The gearbox of a robot's right drive wheel needs its lid. Measured from the motor's axis and the tray's joint face, three 2 mm gear pins stand at 9.5, 24.5 and 42.9 mm along a straight line and rise 1.5 mm above the joint. The wheel's 4 mm shaft, at 62.5, ends 4.2 mm above the joint and runs here in a bush of 8 x 3 mm, which takes 93 N sideways when someone leans on the robot. The gears end 0.6 mm below the joint. The tray's rounded outline has a 1.8 mm wall and radii of 13.6 mm about the motor's axis, 16.7 about the last pin and 17.4 about the shaft, where lid and tray together meet a stop with 103 N. Its 2.2 mm screws lie at (4, -15.9), (33, 18.1) and (80, -8). There is 6 mm of room above the joint. Dust must stay out and grease in, on 150,000 a year.

The lid has two jobs beyond closing the tray: it holds the far ends of the gear pins and the second bush, so it must sit exactly. A lip 0.45 mm deep fits inside the tray's wall with 0.08 mm of play and locates it before the screws go in.

I mould it in ABS, 2.5 mm thick, with the tray's outline so that both edges meet the stop. The pins enter blind holes of 2.14 mm, easy enough to find all three at once. Pads round them reach 0.45 mm below the joint and stop 0.15 mm short of the gears.

The bush is pressed into a 12 mm boss, which leaves 2 mm of wall round it. A shoulder with a 5 mm hole stops it from being pushed out. The boss ends 4 mm above the joint, inside the room given. The screws pass through 2.6 mm holes.

CAD program (build123d, mm):

```python
"""Right arm cover: the lid of the right wheel's gear tray. The motor's axis is x = y = 0, with the wheel's shaft toward +x; the joint face is z = 13.5, with the tray below it."""

import math
from build123d import *

DRAFT = 0.6  # degrees, where a call gives no other; this lid's walls are low, and all are given 0
SMALL_PASS = 2.6
SMALL_BOSS = 5.2
TIGHT = 0.06  # press fit of the bush in its boss
CASE_FLOOR, CASE_RIM, CASE_TOP, CASE_WALL = 2.5, 13.5, 16, 1.8
LAYER_B = (7.9, 12.9)
PIN_D = 2
SHAFT_D = 4
BUSH_D = 8
BUSH_L = 3
BUSH_PROUD = 1.5
BUSH_Z = (CASE_FLOOR - BUSH_L, LAYER_B[1] + 0.15)
STAGE_1, STAGE_2, STAGE_3, STAGE_4 = (0.5, 10, 28), (0.6, 13, 37), (0.8, 12, 34), (0.8, 13, 36)  # module, teeth of pinion and wheel


def centres(stage):
    return stage[0] * (stage[1] + stage[2]) / 2


def polar(r, angle, about=(0, 0)):
    return about[0] + r * math.cos(math.radians(angle)), about[1] + r * math.sin(math.radians(angle))


WHEEL_TRAIN = (STAGE_1, STAGE_2, STAGE_3, STAGE_4)
WHEEL_AXES = [(sum(map(centres, WHEEL_TRAIN[:k])), 0) for k in range(5)]
ARM_LUGS = [(4, 15.9), (33, -18.1), (80, 8)]


def disc(at, d):
    return Face(Wire.make_circle(d / 2, Plane((*at, 0))))


def discs(places, d):
    return [disc(at, d) for at in places]


def outline(points):
    """A closed outline of straight lines; a point in a list of its own is the middle of an arc, and a third number is a corner's radius."""
    corners = [p for p in points if len(p) == 3]
    edges, points = [], [p[:2] for p in (*points, points[0])]
    for k, (a, b) in enumerate(zip(points, points[1:])):
        if isinstance(b, list):
            edges.append(Edge.make_three_point_arc(a, b[0], points[k + 2]))
        elif not isinstance(a, list):
            edges.append(Edge.make_line(a, b))
    face = Face(Wire(edges))
    for x, y, r in corners:
        face = face.fillet_2d(r, [face.vertices().sort_by_distance((x, y, 0))[0]])
    return face


def hull(*circles):
    """The belt line round circles (centre, radius) that are listed anticlockwise."""
    ways = [math.degrees(math.atan2(b[1] - a[1], b[0] - a[0]) - math.acos((r - s) / math.dist(a, b))) for (a, r), (b, s) in zip(circles, circles[1:] + circles[:1])]
    points = []
    for (at, r), come, go in zip(circles, ways[-1:] + ways, ways):
        points += [polar(r, come, at), [polar(r, come + (go - come) % 360 / 2, at)], polar(r, go, at)]
    return outline(points)


def grown(face, by):
    return Face(face.outer_wire().offset_2d(by, kind=Kind.INTERSECTION))


def prism(sketch, z0, z1, draft=DRAFT, on=Plane.XY, r=0):
    """The sketch at z0 of the plane, extruded to z1 and narrowing on the way; r rounds the edges of that end."""
    way = math.copysign(1, z1 - z0)
    solid = Solid.extrude(sketch.face().translate((0, 0, z0)), (0, 0, z1 - z0))
    if draft:
        walls = [f for f in solid.faces() if abs(f.normal_at().Z) < 0.5]
        solid = solid.draft(walls, Plane((0, 0, z0), z_dir=(0, 0, way)), draft)
    if r:
        solid = solid.fillet(r, at_level(solid, z1))
    return solid.transform_shape(on.reverse_transform)


def at_level(shape, z):
    """Its edges that lie flat at that height."""
    return shape.edges().filter_by(lambda edge: all(abs((edge @ t).Z - z) < 1e-4 for t in (0, 0.4, 1)))


def pad(sketches, z0, z1, draft=DRAFT, on=Plane.XY, mode=Mode.ADD, r=0):
    add([prism(s, z0, z1, draft, on, r) for s in (sketches if isinstance(sketches, list) else [sketches])], mode=mode)


def holes(places, d, z0, z1, on=Plane.XY):
    pad(discs(places, d), z0, z1, 0, on, Mode.SUBTRACT)


def gear_cover(plan, axes, lugs):
    """The lid's plate, lip, pads, boss and holes; the lip sets it on the tray."""
    pad([plan, *discs(lugs, SMALL_BOSS + 0.4)], CASE_RIM, CASE_TOP, 0)
    pad(grown(plan, -CASE_WALL - 0.08) - grown(plan, -CASE_WALL - 1.2), CASE_RIM, LAYER_B[1] + 0.15, 0)
    pad(discs(axes[1:-1], 5), CASE_RIM, LAYER_B[1] + 0.15, 0)
    pad(disc(axes[-1], BUSH_D + 4), BUSH_Z[1], CASE_TOP + BUSH_PROUD, 0)
    holes(axes[1:-1], PIN_D + 0.14, LAYER_B[1], CASE_TOP - 0.95)
    holes(axes[-1:], BUSH_D - TIGHT, BUSH_Z[1], BUSH_Z[1] + BUSH_L)
    holes(axes[-1:], SHAFT_D + 1, BUSH_Z[1], CASE_TOP + BUSH_PROUD)
    holes(lugs, SMALL_PASS, CASE_RIM, CASE_TOP)


def arm_plan():
    return hull((WHEEL_AXES[0], 13.6), (WHEEL_AXES[3], 16.7), (WHEEL_AXES[4], 17.4), (WHEEL_AXES[3], 16.7))


hand = -1

with BuildPart() as cover:
    gear_cover(arm_plan(), WHEEL_AXES, ARM_LUGS)
    if hand < 0:
        mirror(about=Plane.XZ, mode=Mode.REPLACE)

result = cover.part
```
